Valve, ejector and terminals for a robot's gripper ride on its forearm and need an enclosure, open at the top for a separate lid. 300 a year.

Datum: the middle of the underside; x long, y across, z up. Below lies a 200 × 120 mm mounting plate. M6 screws pass at x -29 and 79, y -39 and -7. The three units stand on 60 mm feet, up to 24 mm wide, whose M4 screws reach into that plate: pairs 50 mm apart in x, centred at (-50, 32), (30, 32) and (25, -20).

M20 cable glands, with nuts 30 mm across flats, enter at z 32: both ends (y 0 at +x, y 32 at -x) and the +y side at x -8. The lid slips 16 mm over the outside. Its M4 screws sit 8 mm below the rim: at x -70 and 85 on the +y side, at y ±45 on the -x end.

Expect oil mist and quick swings.

A folded tray of 1.6 mm DC01 does this without tooling: one laser-cut blank with four walls bent up. It measures 226 × 138 mm outside, which covers the mounting plate and leaves room for gland nuts beside the units.

The walls are 80 mm high. The gland nuts then sit between the bend and the lid's 16 mm overlap.

The long walls run the full length and lap the short ones, with a 0.25 mm gap at the corners. That is narrow enough to leave unwelded, with the lid over the rim. At the foot of each corner, though, below z 4.7, the bend relief leaves a hole about 2 mm wide and 3 mm high, clear of the mounting plate, and oil mist would get in there, as it would through the gap itself, which is open for 59 mm between hole and lid. So all four holes are filled with oil-resistant sealant after painting, and a bead of it runs up the inside of each gap to the rim.

The floor only has clearance holes, 6.6 and 4.5 mm, since the threads are in the plate and the forearm below. The glands get 20.5 mm holes. For the lid, 1.6 mm of sheet would hold little more than two turns of M4, so the walls have 5.4 mm holes for clinch nuts, at z 72.

CAD program (build123d, mm):

```python
"""Valve box."""

import math
from typing import NamedTuple
from build123d import *

def level(z, x=0, y=0, up=1):
    """A face at height z that looks up (1) or down (-1)."""
    return Plane((x, y, z), x_dir=(1, 0, 0), z_dir=(0, 0, up))


def outer(y, x=0, z=0):
    """A face that looks to -y; its sketch axes are x and z."""
    return Plane((x, y, z), x_dir=(1, 0, 0), z_dir=(0, -1, 0))


def inner(y, x=0, z=0):
    """A face that looks to +y; its sketch axes are x and -z."""
    return Plane((x, y, z), x_dir=(1, 0, 0), z_dir=(0, 1, 0))


def across(x, y=0, z=0, way=1):
    """A face that looks to +x (1) or -x (-1); its second sketch axis is z."""
    return Plane((x, y, z), x_dir=(0, way, 0), z_dir=(way, 0, 0))


PITCH = {3: 0.5, 4: 0.7, 5: 0.8, 6: 1, 8: 1.25, 10: 1.5, 12: 1.75, 14: 1.5, 16: 2, 20: 1.5, 30: 1.5}
CLEAR = {3: 3.4, 4: 4.5, 5: 5.5, 6: 6.6, 8: 9, 10: 11, 12: 13.5, 16: 18}
TAP_DRILL = {3: 2.5, 4: 3.3, 5: 4.2, 6: 5, 8: 6.8, 10: 8.5, 12: 10.2, 14: 12.5, 16: 14}
DRILL_POINT = 140


class Holes(NamedTuple):
    """Like holes whose mouths lie in a face: drilled, reamed or tapped (d is then the thread)."""
    face: Plane
    points: list
    d: float
    depth: float
    kind: str = "drill"
    blind: bool = False
    spot: tuple = None      # diameter and height of a counterbore or spot face above the mouths
    point: float = DRILL_POINT

    @property
    def drilled(self):
        """Depth of the drill's full diameter."""
        spare = {"tap": 3 * PITCH.get(self.d, 0), "ream": 0.52, "drill": 0}[self.kind]
        return self.depth + spare * self.blind

    def places(self, lift=0):
        return [self.face.location * Pos(x, y, lift) for x, y in self.points]

    def passing(self, face, depth, spot=None):
        """The clearance holes for these threads, in the piece that is screwed on."""
        return Holes(face, self.points, CLEAR[self.d], depth, spot=spot)

    def threads(self):
        return [{"male": False, "d": self.d, "pitch": PITCH[self.d], "from": list(a.position), "to": list(b.position)}
                for a, b in zip(self.places(), self.places(-self.depth))]


def tapped(face, points, d, depth, blind=True):
    return Holes(face, points, d, depth, "tap", blind)


class Seat(NamedTuple):
    """A stepped bore under a face. Steps: diameter, depth, and the lead-in at its mouth (0 where nothing fits)."""
    face: Plane
    steps: list


BOX_PAD_Z = 84
BOX_THREADS = tapped(level(BOX_PAD_Z), [(x, y) for x in (-64, 44) for y in (-28, 4)], 6, 12)
SHEET_T, SHEET_R, SHEET_GAP = 1.6, 1.5, 0.25    # 16 gauge: stiff enough for the tumbler
VALVE_BOX, VALVE_BOX_AT = (226, 138, 80), (-35, 11)     # outside sizes; its middle on the forearm
BOX_LID_LAP = 16
BOX_PLATE_T = 6
BOX_BOLTS = [(x - VALVE_BOX_AT[0], y - VALVE_BOX_AT[1]) for x, y in BOX_THREADS.points]
VALVE_AT, EJECTOR_AT, TERMINALS_AT, UNIT_PITCH = (-50, 32), (30, 32), (25, -20), 50
UNIT_THREADS = tapped(level(BOX_PLATE_T), [(x + s * UNIT_PITCH / 2, y) for x, y in (VALVE_AT, EJECTOR_AT, TERMINALS_AT) for s in (-1, 1)], 4, BOX_PLATE_T, blind=False)
GLAND_Z, GLAND_THREAD, SIDE_GLAND_X = 32, 20, -8
GLAND_FACES = [across(VALVE_BOX[0] / 2, 0, GLAND_Z), inner(VALVE_BOX[1] / 2, SIDE_GLAND_X, GLAND_Z), across(-VALVE_BOX[0] / 2, 32, GLAND_Z, -1)]
LID_SCREW_Z = VALVE_BOX[2] - BOX_LID_LAP / 2
LID_SCREW_FACES = [*(inner(VALVE_BOX[1] / 2, x, LID_SCREW_Z) for x in (-70, 85)), *(across(-VALVE_BOX[0] / 2, y, LID_SCREW_Z, -1) for y in (-45, 45))]


def turned(profile, face=Plane.XY):
    """A solid of revolution about the face's normal, from (radius, height) corners."""
    with BuildPart() as solid:
        with BuildSketch(Plane.XZ):
            with BuildLine():
                Polyline(*[p for p, q in zip(profile, profile[1:] + profile[:1]) if math.dist(p, q) > 1e-6], close=True)
            make_face()
        revolve(axis=Axis.Z)
    return face.location * solid.part


def hole_cutters(holes):
    r = holes.d / 2
    core = TAP_DRILL[holes.d] / 2 if holes.kind == "tap" else r - 0.1 * (holes.kind == "ream")
    mouth = [(0, holes.spot[1] + 2), (holes.spot[0] / 2, holes.spot[1] + 2), (holes.spot[0] / 2, 0), (r, 0)] if holes.spot else [(0, 0.5), (r, 0.5)]
    if not holes.blind:
        end = [(r, -holes.depth - 1), (0, -holes.depth - 1)]
    else:
        end = [(r, -holes.depth)] + [(core, -holes.depth), (core, -holes.drilled)] * (core < r)
        end.append((0, -holes.drilled - core / math.tan(math.radians(holes.point / 2))))
    cutter = turned(mouth + end)
    return [place * cutter for place in holes.places()]


def seat_cutter(seat):
    profile, top = [(0, 0)], 0
    for d, depth, lead in seat.steps:
        profile += [(d / 2 + lead, -top), (d / 2, -top - lead)] if lead else [(d / 2, -top)]
        profile.append((d / 2, -depth))
        top = depth
    return turned(profile + [(0, -top)], seat.face)


def machine(*features):
    """Cuts seats and holes from the piece in hand."""
    seats = [seat_cutter(feature) for feature in features if isinstance(feature, Seat)]
    holes = [cutter for feature in features if isinstance(feature, Holes) for cutter in hole_cutters(feature)]
    add(seats + holes, mode=Mode.SUBTRACT)


def tray(length, width, height):
    """A sheet with four walls folded up; the long walls lap the short ones."""
    bend = SHEET_R + SHEET_T
    with BuildPart() as folded:
        for face, span, run, lap in ((across(0), width, length, length), (outer(0), length, width, width - 2 * (SHEET_T + SHEET_GAP))):
            with BuildSketch(face):
                with Locations((0, height)):
                    RectangleRounded(span, 2 * height, bend)
                    RectangleRounded(span - 2 * SHEET_T, 2 * (height - SHEET_T), SHEET_R, mode=Mode.SUBTRACT)
                split(bisect_by=Plane.XZ.offset(-height))
            extrude(amount=run / 2 - bend, both=True)
            with BuildSketch(face):
                with Locations([(s * (span - SHEET_T) / 2, (height + bend + SHEET_T) / 2) for s in (-1, 1)]):
                    Rectangle(SHEET_T, height - bend - SHEET_T)
            extrude(amount=lap / 2, both=True)
    return folded.part


VALVE_BOX_HOLES = [Holes(level(SHEET_T), BOX_BOLTS, CLEAR[6], SHEET_T), UNIT_THREADS.passing(level(SHEET_T), SHEET_T),
                   *(Holes(face, [(0, 0)], GLAND_THREAD + 0.5, SHEET_T) for face in GLAND_FACES),
                   *(Holes(face, [(0, 0)], 5.4, SHEET_T) for face in LID_SCREW_FACES)]

with BuildPart() as box:
    add(tray(*VALVE_BOX))                       # after painting, its corners are sealed from the floor to the rim
    machine(*VALVE_BOX_HOLES)

result = box.part
```
